- Sits between a steering rod end's ball and the flat steel arm that it is screwed to, so that the rod end can tilt without touching the arm.
- Datum: the ball's centre. Its flat face is 6 mm away and 10.4 mm across; an M8 screw passes through ball, spacer and arm.
- Rod-end housing: 24 mm across and 9 mm thick, with a 13.2 mm opening round the ball.
- Its shank is 12.5 mm thick and starts 10 mm from the datum; a hexagon, 15 mm over corners, ends at 36 mm.
- As the steering turns, the arm lies under the rod end up to about 17 mm from the datum. The arm's distance is free.
- Tilt: about 5° either way.
- Clamped by the M8 screw; outdoors.
- 120 a year.

Without a spacer the arm would lie 6 mm from the ball's centre, and the shank, 6.25 mm in radius, would already touch it. The shank sets the least length. At 5° and 17 mm out it drops 17 x tan 5° = 1.5 mm, so it needs 6.25 + 1.5 = 7.8 mm. A 5 mm spacer puts the arm at 11 mm and leaves 3.2 mm.

The outside is 11 mm: wide enough to cover the ball's 10.4 mm face, and narrow enough to stay inside the housing's 13.2 mm opening. The bore is 8.2 mm for the M8 screw.

It is a plain ring, turned and parted from free-cutting steel bar, with 0.2 mm chamfers. Steel keeps its length under the screw's clamping force, and zinc plating keeps off rust.

The part in OpenSCAD (millimetres):

```openscad
/* Ball spacer.

The origin is the middle of the end that meets the ball, 6 mm from the ball's centre; z points to the arm. */

$fn = 96;

BALL_SPACER = 5;

module sleeve(outside, bore, z0, z1, edge = 0.3) {
    ri = bore / 2;
    ro = outside / 2;
    rotate_extrude()
        polygon([
            [ri + edge, z0],
            [ro - edge, z0],
            [ro, z0 + edge],
            [ro, z1 - edge],
            [ro - edge, z1],
            [ri + edge, z1],
            [ri, z1 - edge],
            [ri, z0 + edge]
        ]);
}

module ball_spacer() {
    sleeve(11, 8.2, 0, BALL_SPACER, 0.2);
}

ball_spacer();
```
